- Pivot for the two feet of a toy scissor mechanism, the same piece at both.
- At each foot a link 3 mm thick, with a 5.2 mm hole, must turn freely and not slip off.
- Fixed foot: held in two plates, 6 mm thick together, with 3.92 mm holes. A panel stands 6.6 mm in front of them.
- Moving foot: held in a slider 3 mm thick with the same hole. The panel is 9.5 mm in front of it, and the space behind the slider is free. Even if the pivot works loose, it must not leave the slider.
- Load: 50 N across the axis, from the link.
- A child pushes it in from the front, without glue.
- Dry, indoors. 40,000 a year, two in each toy.

Three diameters on one axis make this a turned part, in beech, which presses well into plywood.

The 9 mm head is 3 mm thick and keeps the link on. Behind it a 5 mm journal, 3.4 mm long, gives the 3 mm link 0.4 mm of end play. Its shoulder stops on the plate, so a child cannot press the peg in too far and pinch the link. The 4 mm end grips its hole by 0.08 mm.

That end is 6 mm long, to fill both plates at the fixed foot. There the head and journal take 6.4 mm of the 6.6 mm before the panel. At the slider it stands 3 mm out behind. If it creeps forward, the head meets the panel after 3.1 mm, with 2.9 mm still in the slider.

At the shoulder, 50 N × 1.7 mm = 85 N mm on a 4 mm section gives about 14 MPa. Chamfers of 0.5 mm ease the end in.

The part in OpenSCAD (millimetres):

```openscad
// Crank peg.

$fn = 96;

PLY = 3;  // birch plywood of the link and the plates; set to the measured thickness of each lot, which gives the lengths of the journal and of the pressed end
PEG_D = 4;
PEG_CHAMFER = 0.5;
JOURNAL_D = 5;
PEG_PLAY = 0.2;  // a pivot peg is pressed in up to its journal, which sets the play both ways
YOKE_JOURNAL = PLY + 2 * PEG_PLAY;
HEAD_D = 9;
HEAD_H = 3;
journal = YOKE_JOURNAL;
plies = 2;
top = journal + plies * PLY;

rotate_extrude()
    polygon([
        [0, -HEAD_H],
        [HEAD_D / 2 - PEG_CHAMFER, -HEAD_H],
        [HEAD_D / 2, -HEAD_H + PEG_CHAMFER],
        [HEAD_D / 2, 0],
        [JOURNAL_D / 2, 0],
        [JOURNAL_D / 2, journal],
        [PEG_D / 2, journal],
        [PEG_D / 2, top - PEG_CHAMFER],
        [PEG_D / 2 - PEG_CHAMFER, top],
        [0, top]
    ]);
```
